- Holds a rubber buffer over the axle of a sprung-free drive wheel, and is the hard stop behind it when the wheel's swinging arm rises.
- Datum: x from the axle, y from the vehicle's centreline, z from the floor.
- Frame rail above: 30 mm square steel tube along x, centred at y 230, underside at z 272.
- Buffer: 25 mm diameter, 30 mm high, M6 tapped hole, hanging at x 0, y 274.
- The arm's steel finger, 12 mm wide at y 274, swings back as it rises and strikes upward at about x -43. The arm is cut to suit the tab's height.
- A sheet wall stands at y 296.
- Load: 2,500 N upward on buffer or finger.
- Needed on both sides of the vehicle, mirrored: 300 a year.

Buffer and finger both lie 29 mm outside the rail's face at y 245, so the piece is a short cantilever welded under the rail.

A flat 10 mm S235 plate, laser cut, is enough. At the rail's face the moment is 2,500 N × 29 mm = 72.5 N m. The finger is the worse case, as it strikes 5 mm from the plate's end: spread at 45°, its load reaches only 29 + 5 = 34 mm of the width. A 34 × 10 mm section has 567 mm³, so the stress is about 128 MPa, against a yield of 235 MPa.

The plate runs from x -48 to 18. That reaches 5 mm past the finger's point of contact at one end and 5.5 mm past the buffer's rim at the other. In y it runs from 218, which puts 27 mm under the rail for welding, to 290, which stays 6 mm off the sheet wall.

The only hole is 6.6 mm, for the buffer's M6 screw from above. With no countersink or bend, the plate turns over to serve the other side.

The model, in CadQuery:

```python
"""Buffer tab. The origin is on the buffer's axis at mid-thickness: x 0, y 274, z 267 from the brief's datum."""

import cadquery as cq

CLEAR = {3: 3.4, 4: 4.5, 5: 5.5, 6: 6.6, 8: 9}  # ISO 273 clearance holes
ROCKER_Y = 274
BUFFER_TAB_X, BUFFER_TAB_Y, BUFFER_TAB_T = (-48, 18), (218, 290), 10  # under the upper rail; the upper buffer hangs from it, over the axle

tab = (
    cq.Workplane("XY")
    .box(BUFFER_TAB_X[1] - BUFFER_TAB_X[0], BUFFER_TAB_Y[1] - BUFFER_TAB_Y[0], BUFFER_TAB_T)
    .edges("|Z")
    .fillet(5)
    .translate((sum(BUFFER_TAB_X) / 2, sum(BUFFER_TAB_Y) / 2 - ROCKER_Y, 0))
    .cut(cq.Workplane("XY").circle(CLEAR[6] / 2).extrude(BUFFER_TAB_T, both=True))
)

result = tab
```
